On top of a robotic mower, a housing covers the blade motor's cup, which rises when the cut is set higher. Datum: the blade axis, at the flat top of the cover below; x is forward, y left.

- Seat: a sponge strip 2.6 mm wide, squeezed to 1.35 mm. Its outline runs from x −97.8 to 47.8 and is 103.6 wide, with corner radii of 44.8 in front and 25.8 behind. A locating lip stands inside it, 2.9 mm in from the part's outline.
- Towers for 3.9 mm screws from below end at z 36, at (−80, ±32) and (−33, ±38).
- A height screw's head, 14 mm across, stands at (−50.2, 13.5) with its top at z 53. It turns, must be reachable from above, and carries an O-ring of 2 mm cord in an 11 mm groove at z 39 to 41.7.
- The motor's lead loops up to z 38 when the cut is 60 mm high. Raising the cut to 75 mm can push the loop up by another 15 mm.
- Sun, knocks and hose jets; glossy without paint.
- 2,000 a year.

The surface has to come finished from the mould and last outdoors, so this is ASA from a polished cavity, parted at the rim. The walls are 2.6 mm, which fits outside the locating lip, and lean 1.5° for release. The top edge is rounded to 3 mm.

I set the roof at z 53, flush with the screw's head, so nothing stands out to be knocked. Its underside at 50.4 clears the lead's loop by 12 mm at a cut of 60 mm. At 75 mm the lead may have to bend under the roof, which is to be tested.

Four bosses hang from the roof onto the towers. Their screws enter from below, so the outside shows none.

A fifth boss surrounds the screw's head. Its bore is 14.2 mm at the top and 14.5 lower down, which squeezes the O-ring by about 14%. The mouth flares to 16.2 mm, so that the ring slides in without being cut when the part is lowered over it.

The bosses' walls are 2.3 to 2.4 mm thick where they meet the roof, about 90% of its 2.6 mm, and above some 60% sink marks show on a glossy face. So a groove 2 mm wide at its floor and 1 mm deep runs in the roof's underside round all five feet, and the four screw holes run 1 mm into the roof. The largest ball that fits inside the plastic at a screw boss's foot is then 2.5 mm across, less than the roof's 2.6; without grooves and deeper holes it would be 3.15. The grooves' outer flanks slope at 45°, so that the roof thins gradually.

Over the grooves the roof is 1.6 mm thick, which leaves (1.6 / 2.6)², or 38%, of its strength in bending. Knocks above the bosses are to be tried on the first mouldings.

The model, in FreeCAD:

```python
"""Turret. The brief's datum lies at x 208, y 0, z 256 here."""

import math
import FreeCAD as App
import Part
from FreeCAD import Vector

SIDES = (-1, 1)  # right, left
DRAFT = math.tan(math.radians(1))
PIN_DRAFT = 0.55 * DRAFT  # the least that cores and ribs get
PILOT = {2.9: 2.4, 3.9: 3.25, 4.8: 4}  # mouths of the cored holes for thread-forming screws
STRIP_SQUEEZED = 1.35
TURRET_PLAN = [(256, 52, 45), (110, 52, 26)]
TIER_Z = 256
TURRET_TOP = 309
TURRET_WALL = 2.6
FOOT_GROOVE = (2, 1)  # thins the roof round the bosses' feet, against sink marks: width and depth
FOOT_Z = TURRET_TOP - TURRET_WALL + FOOT_GROOVE[1]
TURRET_TOWER_Z = 292
TURRET_SCREWS = [(x, s * y) for x, y in ((128, 32), (175, 38)) for s in SIDES]
BLADE_X = 208
CUTTER_TURN = 165
LEAD_R = 52
LEAD_HEAD_D = 14
LEAD_GROOVE_Z = 295


def outline(corners, by, z):
    """A closed wire round four square corners (x, y, radius), anticlockwise from +x +y, moved inward."""
    bends, edges = [], []
    for k, (x, y, radius) in enumerate(corners):
        middle = math.radians(90 * k + 45)
        reach = radius * math.sqrt(2)
        centre = Vector(x - reach * math.cos(middle), y - reach * math.sin(middle), z)
        angles = [math.radians(90 * k + a) for a in (0, 45, 90)]
        bends.append([centre + Vector(math.cos(a), math.sin(a), 0) * (radius - by) for a in angles])
    for bend, following in zip(bends, bends[1:] + bends[:1]):
        edges.append(Part.Arc(*bend).toShape())
        edges.append(Part.LineSegment(bend[-1], following[0]).toShape())
    return Part.Wire(edges)


def whole(half):
    """A plan from its left half."""
    return half + [(x, -y, r) for x, y, r in reversed(half)]


def post(spot, z0, z1, d, end_d):
    """A boss or core pin at a spot (x, y), drafted from d at z0 to end_d at z1."""
    way = Vector(0, 0, math.copysign(1, z1 - z0))
    return Part.makeCone(d / 2, end_d / 2, abs(z1 - z0), Vector(spot[0], spot[1], z0), way)


def screw_bosses(piece, spots, root_z, face_z, screw, d=8, floor=1):
    """Drafted bosses with their cored holes, added to the piece; they start 1 inside the wall."""
    way, taper = math.copysign(1, face_z - root_z), 2 * PIN_DRAFT * abs(face_z - root_z)
    for spot in spots:
        piece = piece.fuse(post(spot, root_z - way, face_z, d + taper, d))
        piece = piece.cut(post(spot, root_z + way * floor, face_z, PILOT[screw] - taper, PILOT[screw]))
    return piece


def crowned(corners, z0, lean, roof_z, edge, wall=0):
    """A drafted block under a roof, with its top edge rounded; with wall, the room inside it."""
    slope = math.tan(math.radians(lean))
    start = z0 - bool(wall)
    levels = [outline(corners, wall + (z - z0) * slope, z) for z in (start, roof_z)]
    block = Part.makeLoft(levels, True, True)
    rim = [e for e in block.Edges if e.CenterOfMass.z > roof_z - 0.01]
    return block.makeFillet(max(edge - wall, 0.8), rim)


CUTTER = App.Placement(Vector(BLADE_X, 0, 0), App.Rotation(Vector(0, 0, 1), CUTTER_TURN))
LEAD = CUTTER.multVec(Vector(LEAD_R, 0, 0))


def turret_body(wall=0):
    return crowned(whole(TURRET_PLAN), TIER_Z + STRIP_SQUEEZED, 1.5, TURRET_TOP - wall, 3, wall)


def foot_recess(spot, d):
    """A recess in the roof's underside, with a flank of 45 degrees; the boss of diameter d then leaves a groove of it."""
    width, depth = FOOT_GROOVE
    return post(spot, FOOT_Z - 2 * depth, FOOT_Z, d + 2 * width + 4 * depth, d + 2 * width)


turret = turret_body().cut(turret_body(TURRET_WALL))
for spot in TURRET_SCREWS:
    turret = turret.cut(foot_recess(spot, 7.8))
turret = screw_bosses(turret, TURRET_SCREWS, FOOT_Z, TURRET_TOWER_Z, 3.9, 7.5, 0)  # their holes end level with the grooves' floors

# the height screw's head lies flush in this boss
r, mouth = LEAD_HEAD_D / 2 + 0.1, LEAD_GROOVE_Z - 4
turret = turret.cut(foot_recess(LEAD, 2 * r + 4.6))
turret = turret.fuse(post(LEAD, TURRET_TOP - 1, mouth, 2 * r + 4.6, 2 * r + 4.2))
turret = turret.cut(post(LEAD, mouth, mouth + 2, 2 * (r + 1), 2 * (r + 0.15)))
turret = turret.cut(post(LEAD, mouth + 2, TURRET_TOP, 2 * (r + 0.15), 2 * r))

result = turret.removeSplitter()
Part.show(result)
```
